- Carries the four cable sockets and the first conduit flange behind a robot arm's base. 150 a year, indoors.
- Base pad: 65 mm wide and 35.5 mm long, with two M6 threads 24 mm apart, 17 mm from its inner edge. All positions count from the middle of these threads. The screws go in from behind.
- Conduit flange: its face lies 108 mm behind the pad, its axis 52 mm inward of the threads. It needs a 34 mm way and two M5 screws, 24 mm either side, across the pad's width.
- Sockets: M20 thread, 27 mm across the body, nut 24 mm across flats. Plugs come from the outer side, square to the conduit.
- Cables up to 11 mm thick arrive with socket and motor plug already fitted, and must go in that way.
- Loads, one at a time: 50 N in any direction at the conduit, 100 N along a plug.

Pad, sockets and conduit face three ways, so one strip bent twice into a channel serves them all: a 36 mm foot, a 108 mm web for the sockets and a 104 mm shelf for the conduit. It is laser cut from S235, tapped and zinc-plated.

The sheet is 4.76 mm thick, which gives the M5 threads six turns without nuts. Two 11 mm holes in the shelf let the M6 screws and their key through to the foot. This must be done before the sockets go in: their backs reach 36 mm inward from the web's outer face, and the screws' line lies at 24 mm.

The four sockets sit two by two, 32 and 34 mm apart. Each 20.3 mm hole opens to the nearer edge through a 12 mm gate, so a finished cable slips in sideways and its socket follows.

The gates cost strength: between two holes only 11.7 mm of web remains. With 50 N at the conduit, 106 mm from there, that strip sees up to 5.3 N m, or about 120 MPa. S235 yields at 235.

The model, in CadQuery:

```python
"""Socket bracket. A bent channel behind the base, with the four sockets in its web and the conduit on its shelf.

The origin is the robot base's: the middle of the pad's two M6 threads lies at (-114, -34, -56).
x runs across the pad's width, +y points inward and -z behind.
"""

import math
import cadquery as cq

CLEAR = {4: 4.5, 5: 5.5, 6: 6.6, 8: 9, 10: 11}
BAR_PLATE = 4.76

HEAD_BACK = -58
PANEL_X, PANEL_Y, PANEL_SEAT, PANEL_WIDTH, PANEL_FOOT, PANEL_LEG, PANEL_SHELF = -114, -58, HEAD_BACK + 2, 62, 36, 108, 104  # the sockets' bracket
BASE_CONDUIT = (PANEL_X, 18, PANEL_SEAT - PANEL_LEG)
PANEL_SCREWS = [(PANEL_X + s * 12, PANEL_Y + 24) for s in (-1, 1)]
SOCKETS = dict(zip(("shoulder", "roll", "elbow", "wrist"), [(PANEL_X + s * 16, PANEL_SEAT - z) for z in (66, 32) for s in (1, -1)]))  # x, z
CONDUIT_WAY = 34
CONDUIT_HALF = 24

SOCKET_HOLE, SOCKET_GATE, PANEL_WAY = 20.3, 12, 11  # M20; a finished cable slips in from the edge

t, back = BAR_PLATE, BASE_CONDUIT[2]
seat = cq.Workplane("XY", origin=(0, 0, PANEL_SEAT))
shelf = cq.Workplane("XY", origin=(0, 0, back + t))
web = cq.Workplane("XZ", origin=(0, PANEL_Y, 0))

conduit_screws = [(BASE_CONDUIT[0] + s * CONDUIT_HALF, BASE_CONDUIT[1]) for s in (-1, 1)]
gates = [(x + math.copysign(PANEL_WIDTH / 2, x - PANEL_X), z) for x, z in SOCKETS.values()]

bracket = (
    cq.Workplane("YZ", origin=(PANEL_X - PANEL_WIDTH / 2, PANEL_Y, PANEL_SEAT))
    .polyline([(0, 0), (0, -PANEL_LEG), (PANEL_SHELF, -PANEL_LEG), (PANEL_SHELF, t - PANEL_LEG), (t, t - PANEL_LEG), (t, -t), (PANEL_FOOT, -t), (PANEL_FOOT, 0)])
    .close()
    .extrude(PANEL_WIDTH)
    # the bends, inside and outside
    .edges("|X").edges(">>Y[1]").fillet(t)
    .edges("|X").edges("<Y").fillet(2 * t)
    # screws, and the ways to them
    .copyWorkplane(seat).pushPoints(PANEL_SCREWS).hole(CLEAR[6], t)
    .copyWorkplane(shelf).pushPoints(PANEL_SCREWS).hole(PANEL_WAY, t)
    # the way and the two threads for a conduit flange
    .copyWorkplane(shelf).pushPoints([BASE_CONDUIT[:2]]).hole(CONDUIT_WAY, t)
    .copyWorkplane(shelf).pushPoints(conduit_screws).hole(5, t)
    # sockets, open to the edges
    .copyWorkplane(web).pushPoints(list(SOCKETS.values())).hole(SOCKET_HOLE, t)
    .copyWorkplane(web).pushPoints(gates).rect(PANEL_WIDTH, SOCKET_GATE).cutBlind(-t)
)

result = bracket
```
